On a welding robot, cables rise through a curved slot in a turning deck. This part keeps spatter and dust out of the drum below. Positions are from the deck's turning axis, in mm.

- Slot: from 100.5 to 142 out at 106°; ends of radius 20 centred 119 out, at 82° and 130°
- It lies on a flat seat milled into the sloping deck; the seat's edge follows the slot 9.5 outside it
- A steel frame, 2 thick and open to the slot's own outline, clamps it all round, with four M3 at (40.7, 122.1), (−40.4, 140.8), (−100.6, 86.9) and (−26.5, 92.3)
- A 31 conduit climbs through at about 30° to the deck, along the slot towards its 130° end; just under the seat it is 118 out at 108°. Thinner leads, 5 to 14 thick, pass beside it down to about 92°
- The cables shift a little as the robot moves, and must not be cut
- Hot spatter may land on it
- 400 a year

The cables move slightly and hot spatter falls on the deck, so the seal must be soft and bear heat. Silicone sheet does both. It is cut flat by laser, which needs no tool for a few hundred pieces.

The sheet is 2 mm thick: stiff enough to span the covered ends of the slot, soft enough to give when a cable leans on it. Its outline stands 9 mm outside the slot, 0.5 mm short of the seat's edge, which leaves a full border under the clamping frame. The four holes are 3.4 mm.

The opening is smaller than the slot. It is about 31 mm wide, from 102.5 to 133.5 mm out, and 84 mm long, as the slanting conduit alone takes up 31 / sin 30° = 62 mm. Both long edges lie against the conduit as lips. The metal of slot and frame is only about 2 mm from the conduit on the inner side, and a cable that leans inward could chafe on it. The inner lip therefore stands at least 2 mm inside the metal, so that the cable meets silicone first. Below the sheet a cable can still touch the slot's wall, so the inner edges of the slot, above and below, and of the frame must be rounded to 0.5 mm before the cables go in. The designers of the deck and the frame are asked for this; the model doesn't include the rounding yet.

The thinner leads share the same opening. Of its 2400 mm², the conduit fills about 1500 and the leads about 250, so some 650 mm² stays open. As drawn, the part lets dust and spatter through there: once the cables lie in place, the gaps must be packed with silicone foam strip, tied to the leads. It remains a splash guard, not a watertight gland.

The part in CadQuery (millimetres):

```python
"""Slot seal."""

import math
import cadquery as cq

CLEAR = {3: 3.4, 4: 4.5, 5: 5.5, 6: 6.6, 8: 9, 10: 11}


def polar(r, angle, centre=(0, 0)):
    return centre[0] + r * math.cos(math.radians(angle)), centre[1] + r * math.sin(math.radians(angle))


def inset(outline, by):
    return [(x, y, r - by) for x, y, r in outline]


def band(outline, thickness):
    """The plate inside an outline: arcs and their tangents."""
    pairs = list(zip(outline, outline[1:] + outline[:1]))
    leave = [math.degrees(math.atan2(b[1] - a[1], b[0] - a[0]) - math.acos((a[2] - b[2]) / math.dist(a[:2], b[:2]))) for a, b in pairs]
    path = cq.Workplane("XY").moveTo(*polar(outline[0][2], leave[-1], outline[0]))
    for k, (a, b) in enumerate(pairs):
        sweep = (leave[k] - leave[k - 1]) % 360 - 360 * (a[2] < 0)
        path = path.threePointArc(polar(a[2], leave[k - 1] + sweep / 2, a), polar(a[2], leave[k], a))
        path = path.lineTo(*polar(b[2], leave[k], b))
    return path.close().extrude(thickness)


GASKET_PAD = {3: 4, 4: 6.5, 6: 8.5}
LOOP_R = 119  # the conduit's circle in the drum
CABLE_SLOT = [(*polar(LOOP_R, 82), 20), (*polar(42, 106), 100), (*polar(LOOP_R, 130), 20), (*polar(38, 106), -62.5)]
SLOT_SHEET = 2
SLOT_SCREWS = [polar(abs(circle[2] + 4.5), angle, circle) for circle, angle in zip(CABLE_SLOT, (10, 106, 190, 106))]
screw = 3
# The window is as wide as the 31 conduit; its inner lip stands 2 inside slot and frame, so that cables meet silicone before metal
window = [*((*polar(LOOP_R - 1, angle), 15.5) for angle in (95, 108, 121)), *inset(CABLE_SLOT[3:], 2)]
thickness = SLOT_SHEET

plate = band(inset(CABLE_SLOT, -9), thickness)
pads = cq.Workplane("XY").pushPoints(SLOT_SCREWS).circle(GASKET_PAD[screw]).extrude(thickness)
holes = cq.Workplane("XY").pushPoints(SLOT_SCREWS).circle(CLEAR[screw] / 2).extrude(thickness)

result = plate.cut(band(window, thickness)).union(pads).intersect(plate).cut(holes).clean()
```
